A small lid on a hotel robot covers two staff buttons in a well. A quarter-turn cam lock in the lid has to draw it down on a foam gasket, and this part gives the cam something to pull against.

- The lock's body is 12 in diameter, and its end comes level with the part's underside.
- Its cam is 22 x 8 x 1.5 and double-ended. With the lock open it lies across the robot and must pass down through the part. Locked, it lies fore and aft, directly underneath, with the gasket squeezed by 1.
- Two plastic bosses carry the part, 19 each side of the lock's axis, across the robot. They take 2.9 mm tapping screws.
- Room: 60 across, between the button heads, and 36 fore and aft, inside the lid's rim.
- Indoors, with damp cleaning; 2,000 a year.

The cam slides on this plate at every locking, so it is steel: 2 mm DC01, laser cut, bevelled round the slot, tumbled and zinc plated. Until the gasket is squeezed, the flat cam stands about 1 mm up in the slot. A square edge would stop its side there, and staff would first have to press the lid down by hand. So the slot's underside has a bevel all round, 1.5 mm high and 2.6 mm wide, milled with a 120° cutter. The turning cam meets it with 0.5 mm of height to spare, and its 30° slope presses the cam down under the plate, which squeezes the gasket. With friction at 0.2 that takes a push of 0.9 times the gasket's force; a 45° bevel would take 1.5 times. In 1.5 mm sheet the bevel would leave a knife edge, so the plate is 2 mm thick.

A slot of 24 x 10 lets the 22 x 8 cam through with 1 mm to spare all round. A 13.5 mm hole in its middle clears the lock's body, which reaches through the plate's thickness. After a quarter turn each end of the cam bears on the steel from the bevel's edge, 7.6 mm off the axis, to 11 mm, so 3.4 mm of it holds on each side.

The outline is 48 x 28 with 6 mm corners. Fore and aft it reaches 3 mm past the cam's tips. Across, it leaves 5.3 mm of metal between the slot and each 3.4 mm screw hole, 2.7 mm of it in full thickness.

The model, in CadQuery:

```python
"""Lock keeper. The lock's cam drops through the slot, and a quarter turn brings it under the plate."""

import cadquery as cq

KEEPER_W, KEEPER_L, KEEPER_T, KEEPER_SCREWS = 48, 28, 2, [(-19, 0), (19, 0)]
BEVEL_H, BEVEL_FLARE = 1.8, 60  # the cut starts inside the slot, and meets its walls 1.5 above the underside
CLEAR = {3: 3.4, 4: 4.5, 5: 5.5, 6: 6.6, 8: 9}
LOCK_D = 12
LOCK_CAM = (8, 22, 1.5)

slot = (
    cq.Workplane("XY")
    .rect(LOCK_CAM[1] + 2, LOCK_CAM[0] + 2)
    .extrude(KEEPER_T)
    .edges("|Z")
    .fillet(2)
)

# the bevel presses the cam down as it turns
bevel = (
    cq.Workplane(cq.Plane(origin=(0, 0, BEVEL_H), xDir=(1, 0, 0), normal=(0, 0, -1)))
    .placeSketch(cq.Sketch().rect(LOCK_CAM[1] + 1, LOCK_CAM[0] + 1).vertices().fillet(1.5))
    .extrude(BEVEL_H, taper=-BEVEL_FLARE)
)

keeper = (
    cq.Workplane("XY")
    .rect(KEEPER_W, KEEPER_L)
    .extrude(KEEPER_T)
    .edges("|Z")
    .fillet(6)
    .cut(cq.Workplane("XY").circle((LOCK_D + 1.5) / 2).extrude(KEEPER_T))
    .cut(cq.Workplane("XY").pushPoints(KEEPER_SCREWS).circle(CLEAR[3] / 2).extrude(KEEPER_T))
    .cut(slot)
    .cut(bevel)
)

result = keeper
```
